In each side bay of a TV stand, a loose shelf carries up to 13.7 kg of consoles, and the user must be able to move it to another height without tools. The bay is 350 mm wide between its walls, and four steel pins, 5 mm thick, stick out 8.5 mm from them, the first 1.5 mm being a collar 7 mm across, the rear pair 42 mm in front of the back panel and the front pair 256 mm further forward; door hardware passes just under 40 mm in front of the front pins. At the middle one of the shelf's three heights, a strip that joins the back panel's two halves stands 1.1 mm proud of the panel, right behind the shelf. Players get dragged forward for their cables, and that must not bring the shelf along. The stand needs two, so 40,000 a year.

A shelf that simply lies on four pins is the quickest to move, but it would slide out with the first console that's dragged forward. So I rout a seat for each pin into the underside, 3 mm deep and 5.5 mm wide. Each is 10 mm long, which takes in the 7 mm of pin beyond its collar.

The board is 15 mm melamine-faced MDF, 346 x 310 mm, which leaves 2 mm at each end and at the back, though only 0.9 mm to the strip on the back panel. Under 13.7 kg it sags about 0.3 mm. Its front edge stands only 14 mm ahead of the front pins, and it takes about 120 N on the very edge to tip the empty shelf. That front edge alone is banded.

CAD program (CadQuery, mm):

```python
"""Side shelf, the right way up, with its front toward -Y; the origin is the middle of the board with its band."""

import cadquery as cq

HANDS = (-1, 1)  # left and right, or front and rear
BOARD = 15  # every board is MDF that is bought with melamine faces
BAND_T = 1  # PVC band on the edges that are seen or touched; the boards' sizes include it
WIDTH = 1480
TOP_D, DEPTH = 400, 390
BAY = 720  # clear width of the middle bay
BACK_SETBACK = 12
SIDE_SHELF_D = 310
SHELF_PLAY = 2
PIN_SEAT_L, PIN_SEAT_W, PIN_SEAT_DEPTH = 10, 5.5, 3  # seats under a side shelf, so that it can't slide off its pins
SLAB_T, TRIM_T = 12, 6
DOOR_SETBACK = 20
DOOR_CLEAR = 5  # from the door's back to the dividers
PIN_EDGE = 37
PIN_ROWS = 256
REAR = TOP_D / 2
FRONT = REAR - DEPTH
INSIDE = WIDTH / 2 - BOARD
SIDE_X, DIVIDER_X = INSIDE + BOARD / 2, (BAY + BOARD) / 2
BACK_Y = REAR - BACK_SETBACK
SIDE_BAY = SIDE_X - DIVIDER_X - BOARD
SIDE_SHELF_W = SIDE_BAY - 2 * SHELF_PLAY
DOOR_Y = FRONT + DOOR_SETBACK
DOOR_T = TRIM_T + SLAB_T
DIVIDER_FRONT = DOOR_Y + DOOR_T + DOOR_CLEAR
PIN_Y = [DIVIDER_FRONT + PIN_EDGE + k * PIN_ROWS for k in range(2)]
SIDE_SHELF_Y = BACK_Y - SHELF_PLAY - SIDE_SHELF_D / 2

pin_seats = (
    cq.Workplane("XY", origin=(0, 0, -BOARD / 2))
    .pushPoints([(s * SIDE_SHELF_W / 2, y - SIDE_SHELF_Y) for s in HANDS for y in PIN_Y])
    .slot2D(2 * PIN_SEAT_L, PIN_SEAT_W)
    .extrude(PIN_SEAT_DEPTH)
)

shelf = (
    cq.Workplane("XY", origin=(0, BAND_T / 2, 0))
    .box(SIDE_SHELF_W, SIDE_SHELF_D - BAND_T, BOARD)
    .cut(pin_seats)
)

result = shelf
```
